- Lower skin of the starboard wing between a drone's fuselage and its detachable outer panel. With the upper skin it closes a torsion box.
- Datum: x outboard from the centreline, y aft from the straight leading edge, z up from the wing's flat underside.
- Ends: x 215 at the fuselage, x 746 at the outer panel. Chord 530 and 476; the upper skin meets it at the nose, z 18 and 16, and at the trailing edge.
- Ribs bonded on it start at x 215, 376, 450, 560, 669, 688 and 743.
- Motor nacelle: 66 diameter, centred on x 414, reaching back to y 8.
- An M5 cap screw, head 8.5, goes in from below at x 727, y 172.
- Loads: 180 N of lift at 4 g, shared with the upper skin; 110 N m of twist at x 680.
- Showers; rain that enters through the upper skin between the ribs at 669 and 688 must run out. Parked, the aircraft stands 2.2 degrees nose up.
- 150 a year, painted.

Twist decides the layup. The box encloses about 19,000 mm² at x 680, so 110 N m gives 110,000 / (2 × 19,000) = 2.9 N/mm. Glass fabric at 45 degrees carries it: two faces, 0.2 mm together, see about 14 MPa even without the spars' help. Only at the nacelle's notch is the box open, at its nose; there the main spar, a carbon tube of 40 x 36 mm, takes the twist past it: 110,000 × 20 / 86,400 = 25 MPa. A 1 mm foam core between the two glass faces keeps the flat skin from buckling. The whole is 1.2 mm thick and weighs 600 g/m² with paint.

It is laid up in a female mould, which gives a smooth outer face, and trimmed after curing. The underside is flat from 5% of the chord to the trailing edge, so ribs stand on it without fitting. Ahead of that it curves up to the nose.

There are three openings. A notch 66.4 mm wide clears the nacelle by 0.2 mm on each side. A 13 mm hole admits the screw's head and its key. A 5 mm hole at x 680, y 455 drains the narrow bay between the ribs at 669 and 688. It lies so far aft because the parked aircraft stands nose up by 2.2 degrees: with a hole between the spars, at y 280, the trailing edge lies about 8 mm lower than the hole, and some 10 ml of water stay in. At y 455 less than 1 mm of water is left behind it. Water from further ahead gets there under the posts on the main and the rear spar, which end 2 and 3 mm above the skin; resin must not close those gaps. Both ribs end 10 to 12 mm ahead of the trailing edge; thickened resin must fill that gap when the skins are bonded, or water runs behind the ribs into bays that have no drain.

CAD program (build123d, mm):

```python
"""Starboard inner wing lower shell. Outboard is -X here: the brief's x 215 to 746 lies at X -215 to -746."""

import math
from collections import namedtuple
from functools import cache
from build123d import *

BOND = 0.1  # glue line
SEAT = 0.4  # play of a tube that is bonded in a laser-cut or printed hole
FIT = 0.3  # play of a tab in its slot
SKIN = 1.2
UPPER, LOWER = 1, -1
ANTENNA_SKIRT = (16, 8)
Foil = namedtuple("Foil", "x le chord top low nose tail kink")  # leading edge, chord, heights of crest, flat face, nose and tail edge, end of the flat
EDGE = 2 * SKIN + BOND  # trailing edges
FLAT_FROM = 0.05  # of the chord
ROOT = Foil(215, 0, 530, 62, 0, 18, 0, 1)
JOINT = Foil(746, 0, 476, 56, 0, 16, 0, 1)
TIP = Foil(1930, 0, 314, 37, 0, 11, 0, 1)
WINGLET = [Foil(4, 14, 294, 50, -3, 0, -EDGE / 2, 0.6), Foil(24, 30, 280, 46, -6, 0, -EDGE / 2, 0.6), Foil(42, 56, 252, 24, -6, 0, -EDGE / 2, 0.6),
           Foil(70, 100, 210, 13, -6, 0, -EDGE / 2, 0.6), Foil(130, 190, 146, 10, -5, 0, -EDGE / 2, 0.6), Foil(172, 256, 100, 8, -4, 0, -EDGE / 2, 0.6),
           Foil(188, 305, 59, 5, -3, 0, -EDGE / 2, 0.6), Foil(196, 352, 16, 2.5, -2.5, 0, -EDGE / 2, 0.6)]
WINGLET_SPAN = (48, 165)  # of its shells, between the printed wing tip and cap
HINGE_Z, HINGE_GAP = 10, 0.6  # hinge axes over the flat face; half of the gap
TAIL_Z, ELEVATOR_Y, FIN_X, RUDDER_Y = 327, 1425, 702, 1450
TAIL_ROOT = Foil(90, 1160, 330, 28, 0, HINGE_Z, HINGE_Z - EDGE / 2, 0.81)
TAIL_TIP = Foil(FIN_X, 1290, 215, 22, 0, HINGE_Z, HINGE_Z - EDGE / 2, 0.63)
PAD_T = 5
FIN = [Foil(x, le, chord, top, low, HINGE_Z, HINGE_Z - EDGE / 2, kink) for x, le, chord, top, low, kink in [
    (-136, 1520, 36, 13, 7, 0.7), (-128, 1420, 132, 16, 4, 0.7), (-112, 1355, 192, 19, 1, 0.7), (-75, 1305, 230, 23, 0, 0.7),
    (-10, 1265, 255, 26, 0, 0.73), (80, 1285, 232, 26, 0, 0.72), (230, 1335, 175, 23, 0, 0.66), (290, 1365, 135, 21, 0, 0.64),
    (TAIL_Z - PAD_T, 1400, 72, 18, 0, 0.7)]]
AILERON_SPAN, AILERON_AT, RUDDER_SPAN = (1050, 1850), 0.8, (50, 265)
FIN_SPAN = (-85, RUDDER_SPAN[1])  # of its shells, between the printed cap and foot
BOOM_X = 680
CRUISE_X = 414
NACELLE_D, NACELLE_Y = 66, (-24, 8)
NACELLE_BLEND, BLEND_BASE = [(6, 32, 45), (40, 28, 54), (80, 19, 58.5), (120, 8, 58)], 20  # on the wing behind the nacelle: y, half width, top
STUB_X = 404
STUB_Y = 207
BOOM_PLUG_Y = 238
BOOM_SOCKET = (16, 44, 38)
SIGNAL_PLUG = (14, 8, 14)
Spar = namedtuple("Spar", "d bore y z")
MAIN_SPAR = Spar(40, 36, 130, 27)
REAR_SPAR = Spar(16, 14.3, 325, 16)
TAIL_SPAR = Spar(12, 10.2, 1345, 9.5)
LOCK_X = 727
LOCK_Y = 172
POST_T = 16
POST_WINDOWS = {MAIN_SPAR: 36.4, REAR_SPAR: 32.4}  # in the upper shell: length
RUDDER_PLUG = (1368, HINGE_Z)
FITTING_X = 660
LUG = (20, 17.5)
JAW_WALL = 2.5
LUGS = [(FITTING_X, TAIL_SPAR.y - LUG[0] / 2, TAIL_SPAR.y + LUG[0] / 2), (FIN_X - SIGNAL_PLUG[2] - JAW_WALL, TAIL_SPAR.y, RUDDER_PLUG[0] + LUG[0] / 2)]  # for spar and socket
FIN_BLOCK = (-22, 46, 1296, 1426)
FIN_BOSS = (12, 27)
SERVO = (15, 35.5, 32.5)
SERVO_AXIS = 8.5
BAY = (64, 58)
BAY_SHIFT = 17
HINGE_IN = 7


def block(x0, x1, y0, y1, z0, z1):
    return Solid.make_box(x1 - x0, y1 - y0, z1 - z0, Plane((x0, y0, z0)))


def rod(d, start, end):
    way = Vector(end) - Vector(start)
    return Solid.make_cylinder(d / 2, way.length, Plane(start, z_dir=way))


def upright(width, length, radius, z0, z1):
    """A bar along Z with round corners."""
    with BuildPart() as bar:
        with BuildSketch(Plane.XY.offset(z0)):
            RectangleRounded(width, length, radius)
        extrude(amount=z1 - z0)
    return bar.part


def between(a, b, x):
    """The row at x on the straight line from row a to row b."""
    f = (x - a[0]) / (b[0] - a[0])
    row = [u + (v - u) * f for u, v in zip(a, b)]
    return Foil(*row) if isinstance(a, Foil) else row


def faired(rows, count):
    """Rows at even steps on fair curves through the given ones, which never overshoot them."""
    steps = [math.hypot(b[0] - a[0], b[1] - a[1]) for a, b in zip(rows, rows[1:])]
    rates = [[(v - u) / h for u, v in zip(a, b)] for a, b, h in zip(rows, rows[1:], steps)]
    slopes = [rates[0], *([2 * p * q / (p + q) if p * q > 0 else 0 for p, q in zip(a, b)] for a, b in zip(rates, rates[1:])), rates[-1]]
    out = []
    for i in range(count):
        s, k = i * sum(steps) / (count - 1), 0
        while k < len(steps) - 1 and s > steps[k]:
            s, k = s - steps[k], k + 1
        t, h = s / steps[k], steps[k]
        row = [(1 + 2 * t) * (1 - t) ** 2 * a + t * (1 - t) ** 2 * h * p + t * t * (3 - 2 * t) * b + t * t * (t - 1) * h * q
               for a, b, p, q in zip(rows[k], rows[k + 1], slopes[k], slopes[k + 1])]
        out.append(Foil(*row) if isinstance(rows[0], Foil) else row)
    return out


@cache
def finely(rows):
    return faired(rows, 300)


def row_at(rows, x):
    fine = finely(tuple(rows))
    return next(between(a, b, x) for a, b in zip(fine, fine[1:]) if b[0] >= x - 1e-6)


def crest(f, u):
    """The point of the curved face at u of the chord: the NACA four-digit thickness form over a flat bottom."""
    form = 2.969 * math.sqrt(u) - 1.26 * u - 3.516 * u ** 2 + 2.843 * u ** 3 - 1.036 * u ** 4
    base = f.nose + (f.tail + EDGE - f.nose) * u
    return Vector(f.x, f.le + f.chord * u, base + (f.top - base) * form)


def chin(f, wall=0.0, nose=None):
    """Control points of the curve from the flat face up to the nose, a wall further in; at the nose the wall may be deeper."""
    front, low, flat = f.le + (wall if nose is None else nose), f.low + wall, f.le + f.chord * FLAT_FROM
    return [Vector(f.x, y, z) for y, z in ((flat, low), (front + 0.35 * (flat - front), low), (front, low + 0.3 * (f.nose - low)), (front, f.nose))]


def inside(f, u, wall, beside=None):
    """The point that lies a wall under the crest; beside is the next foil, where the face leans along the span."""
    t = math.sqrt(u)
    run = (crest(f, (t + 1e-4) ** 2) - crest(f, max(t - 1e-4, 0) ** 2)).normalized()
    inward = Vector(0, run.Z, -run.Y) if u else Vector(0, 1, 0)
    lean = (crest(beside, u) - crest(f, u)).dot(inward) / (beside.x - f.x) if beside else 0
    return crest(f, u) + inward * wall * math.hypot(1, lean)


def floor_at(f, y):
    """The height of the flat face, which rises to the tail edge behind its kink."""
    kink = f.le + f.chord * (f.kink if f.kink < 0.99 else FLAT_FROM)
    return f.low + (f.tail - f.low) * max(y - kink, 0) / (f.le + f.chord - kink)


def back(f, wall=0.0, beside=None, end=1.0):
    """The curved face, from the nose to that part of the chord."""
    roots = [k / 12 for k in range(13)]
    return Edge.make_spline([inside(f, t * t * end, wall, beside) for t in roots], parameters=roots)


def belly(f, wall=0.0, beside=None, end=1.0):
    """The flat face and the chin, from that part of the chord to the nose."""
    rear, nose = f.le + f.chord * end, chin(f, wall, inside(f, 0, wall, beside).Y - f.le)
    corners = [Vector(f.x, y, floor_at(f, y) + wall) for y in (rear, *([f.le + f.chord * f.kink] if f.kink < end - 0.01 else []))] + nose[:1]
    return [*(Edge.make_line(a, b) for a, b in zip(corners, corners[1:])), Edge.make_bezier(*nose)]


def foil(f, wall=0.0, beside=None, end=1.0):
    top, under = back(f, wall, beside, end), belly(f, wall, beside, end)
    return Wire([top, Edge.make_line(top @ 1, under[0] @ 0), *under])


def neighbours(foils):
    return zip(foils, [*foils[1:], foils[-2]])


def hollow_end(f, wall, least):
    """The part of the chord behind which the room between both walls is lower than least."""
    return next(k / 200 for k in range(199, 0, -1) if inside(f, k / 200, wall).Z - floor_at(f, f.le + f.chord * k / 200) - wall >= least)


def room(*foils, wall=SKIN, least=0.2):
    """The hollow of a panel."""
    end = min(hollow_end(f, wall, least) for f in foils)
    return Solid.make_loft([foil(f, wall, beside, end) for f, beside in neighbours(foils)], len(foils) == 2)


def skin(side, *foils):
    """A panel's upper (1) or lower (-1) shell. The two meet at the nose and lie on each other at the tail edge.
    A glass tape inside the nose joins them there; it is not drawn"""
    sections = []
    for f, beside in neighbours(foils):
        outer, inner = ([back(f, wall, beside)] if side > 0 else belly(f, wall, beside) for wall in (0, SKIN))
        sections.append(Wire([*outer, Edge.make_line(outer[-1] @ 1, inner[-1] @ 1), *(edge.reversed() for edge in inner[::-1]), Edge.make_line(inner[0] @ 0, outer[0] @ 0)]))
    return Solid.make_loft(sections, len(foils) == 2)


def wing_at(x):
    return between(ROOT, JOINT, x) if x <= JOINT.x else between(JOINT, TIP, x)


def fin_at(x):
    return row_at(FIN, x)


def tail_at(x):
    return between(TAIL_ROOT, TAIL_TIP, x)


def winglet_at(x):
    return row_at(WINGLET, x)


def sections(section, x0, x1, count):
    return [section(x0 + (x1 - x0) * k / (count - 1)) for k in range(count)]


Control = namedtuple("Control", "name at span hinges link throw section foils")
AILERON_X, ELEVATOR_X, RUDDER_X = 1300, 200, 110  # the horns
AILERON_SWEEP = math.atan(AILERON_AT * (TIP.chord - JOINT.chord) / (TIP.x - JOINT.x))
INNER_FOILS, OUTER_FOILS, TAIL_FOILS, FIN_FOILS = (ROOT, wing_at(JOINT.x - BOND)), (wing_at(JOINT.x + BOND), TIP), (TAIL_ROOT, TAIL_TIP), sections(fin_at, *FIN_SPAN, 26)


def control_surface(name, at, span, middle, link, throw, section, foils):
    """It has a hinge at each end, and those in the middle."""
    x0, x1 = (x - at.position.X for x in span)
    return Control(name, at, (x0, x1), (x0 + HINGE_IN, *middle, x1 - HINGE_IN), link, throw, section, foils)


AILERON = control_surface("aileron", Pos(AILERON_X, AILERON_AT * wing_at(AILERON_X).chord, HINGE_Z) * Rot(0, 0, math.degrees(AILERON_SWEEP)),
                          AILERON_SPAN, [150], 125, 20, wing_at, OUTER_FOILS)
ELEVATOR = control_surface("elevator", Pos(ELEVATOR_X, ELEVATOR_Y, HINGE_Z), (TAIL_ROOT.x, FIN_X), [200], 125, 25, tail_at, TAIL_FOILS)
RUDDER = control_surface("rudder", Pos(RUDDER_X, RUDDER_Y, HINGE_Z), RUDDER_SPAN, [], 75, 25, fin_at, FIN_FOILS)


def bay_at(control):
    """The middle of the servo's cover, on the flat face."""
    return control.at * Pos(-BAY_SHIFT, SERVO_AXIS - SERVO[1] / 2 - control.link, -HINGE_Z) * Rot(0, 0, 90)


def bay_opening(control, grow=0.0):
    return bay_at(control) * upright(*(size + FIT + 2 * grow for size in BAY), 4 + FIT / 2 + grow, -40, 5)


def cut_out(control, past=(0, 0), grow=0.0):
    """What the fixed surface leaves free for the moving one; past lets it run out at an end."""
    return control.at * block(control.span[0] - past[0] - grow, control.span[1] + past[1] + grow, -HINGE_GAP - grow, 200, -60, 60)


def trimmed(shell, openings=(), holes=()):
    with BuildPart() as piece:
        add(shell)
        for opening in (*openings, *(rod(*sizes) for sizes in holes)):
            add(opening, mode=Mode.SUBTRACT)
    return piece.part


ANTENNA_HOLE = ANTENNA_SKIRT[0] + 2 * BOND


def upright_hole(d, x, y, grow=0.0):
    return rod(d + 2 * grow, (x, y, -40), (x, y, 400))


def nacelle_blend(wall=0.0):
    arches = []
    for y, half, top in NACELLE_BLEND:
        curve = Edge.make_ellipse(half - wall, top - BLEND_BASE, Plane((CRUISE_X, y, BLEND_BASE - wall), x_dir=(1, 0, 0), z_dir=(0, -1, 0)), 0, 180)
        arches.append(Wire([curve, Edge.make_line(curve @ 1, curve @ 0)]))
    return Solid.make_loft(arches)


def inner_openings(side, grow=0.0):
    """For the nacelle; above for the posts, the boom's socket and the antenna; below for the lock bolt and a drain.
    The drain lies near the trailing edge, which is the lowest part of the bay when the aircraft is parked."""
    half = NACELLE_D / 2 + 2 * BOND + grow
    windows = [*((spar.y, length) for spar, length in POST_WINDOWS.items()), (BOOM_PLUG_Y, BOOM_SOCKET[1] + SEAT)] * (side == UPPER)
    holes = [(ANTENNA_HOLE, STUB_X, STUB_Y)] if side == UPPER else [(13, LOCK_X, LOCK_Y), (5, BOOM_X, 455)]
    return [*(upright_hole(*sizes, grow) for sizes in holes), block(CRUISE_X - half, CRUISE_X + half, -10, NACELLE_Y[1] + BOND + grow, -40, 100),
            *(block(BOOM_X - (POST_T + SEAT) / 2 - grow, BOOM_X + (POST_T + SEAT) / 2 + grow, y - length / 2 - grow, y + length / 2 + grow, -40, 100) for y, length in windows)]


def make_inner_wing_shell(side):
    with BuildPart() as shell:
        add(skin(side, *INNER_FOILS))
        if side == UPPER:
            add(nacelle_blend() - room(*INNER_FOILS, wall=SKIN / 2))
            add(nacelle_blend(SKIN), mode=Mode.SUBTRACT)
    return trimmed(shell.part, inner_openings(side))


def outer_openings(side, grow=0.0):
    return [cut_out(AILERON, grow=grow), *[bay_opening(AILERON, grow)] * (side == LOWER)]


def make_outer_wing_shell(side):
    return trimmed(skin(side, *OUTER_FOILS), outer_openings(side))


def tailplane_openings(side, grow=0.0):
    """The lower shell is open for the servo and the tail fitting's lugs."""
    play = 2 * BOND + grow
    return [bay_opening(ELEVATOR, grow), *(block(x - play, FIN_X + 10, y0 - play, y1 + play, -40, 5) for x, y0, y1 in LUGS)] * (side == LOWER)


def make_tailplane_shell(side):
    return trimmed(skin(side, *TAIL_FOILS), [cut_out(ELEVATOR, (5, 5)), *tailplane_openings(side)])


def fin_openings(side, grow=0.0):
    """The upper shell is the outboard one, and has a hole for the thumb screw's boss; the other is open for the servo and the fin block."""
    (x0, x1, y0, y1), play = FIN_BLOCK, 2 * BOND + grow
    if side == UPPER:
        return [cut_out(RUDDER, (0, 30), grow), upright_hole(FIN_BOSS[0], -TAIL_SPAR.z, TAIL_SPAR.y, play)]
    return [cut_out(RUDDER, (0, 30), grow), bay_opening(RUDDER, grow), block(x0 - play, x1 + play, y0 - play, y1 + play, -40, 5)]


def make_fin_shell(side):
    return trimmed(skin(side, *FIN_FOILS), fin_openings(side))


WINGLET_FOILS = sections(winglet_at, *WINGLET_SPAN, 16)


def make_winglet_shell(side):
    """The upper shell is the inboard one."""
    return trimmed(skin(side, *WINGLET_FOILS))


inner_wing, outer_wing, winglet, tailplane, fin = ({side: make(side) for side in (UPPER, LOWER)} for make in (
    make_inner_wing_shell, make_outer_wing_shell, make_winglet_shell, make_tailplane_shell, make_fin_shell))
piece = inner_wing[LOWER]

with BuildPart() as twin:
    add(piece.mirror(Plane.YZ))

result = twin.part
```
